- Stiffens the hinge side of a folded sheet cabinet, and keeps its door opening square. One is needed at each end.
- Datums: the side wall's inner face, and the cabinet's front.
- Side wall, floor and roof each have a folded door lip. The lips' rear faces lie in one plane, 23.5 mm behind the front. They are flat from 31 to 43.5 mm from the inner face of their own wall.
- Floor and roof are 417 mm apart inside.
- Fixing: TIG-welded to side wall, floor and roof.
- Nothing may show in the opening beyond the lips. At the roof, a door stay's hanger begins 245 mm from the side wall.
- A door with its instruments is taken as 7 kg and is 765 mm wide. On its two hinges it puts 7 x 9.81 x 0.383 m = 26 N m into the jamb.
- Dry indoor air. Forty a year.

On its own, the side wall's folded front is an open section that twists under the door. A flat plate behind it, joining the lip to the wall, closes it into a box. If the same plate also runs along floor and roof, it braces the two corners, so I make it a C: one laser-cut piece of 3.04 mm DC01 without folds, powder coated with the cabinet.

- **Upright:** 42 mm wide and 417 mm high. It starts at the wall, laps the lip's flat by 11 mm and ends 1.5 mm short of its edge, out of sight.
- **Arms:** also 42 mm deep, so they lap the lips of floor and roof in the same way. They reach 150 mm from the side wall, well short of the stay's hanger.
- **Strength:** if the arms alone took the door's moment, each would see 13,000 N mm / (3.04 x 42² / 6) = 15 MPa.

The C is symmetrical about mid-height, so one pattern turned round serves both ends.

The model, in OpenSCAD:

```openscad
// Jamb plate. Closes the hinge jamb into a box; its arms lap the rebates of roof and floor, and keep the door frame square.
// Drawn flat: x = 0 is the side wall's inner face, y runs up the wall, and the face at z = 3.04 lies on the lips, 23.5 mm behind the cabinet's front.

$fn = 96;

SHEET = 1.52;
THICK_SHEET = 3.04;
CORNER_R = 4;
CAB_H = 420;
SIDE_H = CAB_H - 2 * SHEET;
JAMB_PLATE = [150, SIDE_H];
JAMB_STRIP = 42;

// Starts at x = 0, centred on y
module rounded_rectangle(size, r) {
    translate([r, r - size[1] / 2])
        offset(r = r)
            square([size[0] - 2 * r, size[1] - 2 * r]);
}

module plate() {
    linear_extrude(height = THICK_SHEET)
        difference() {
            rounded_rectangle(JAMB_PLATE, CORNER_R);
            translate([JAMB_STRIP, 0])
                rounded_rectangle([JAMB_PLATE[0], JAMB_PLATE[1] - 2 * JAMB_STRIP], CORNER_R);
        }
}

plate();
```
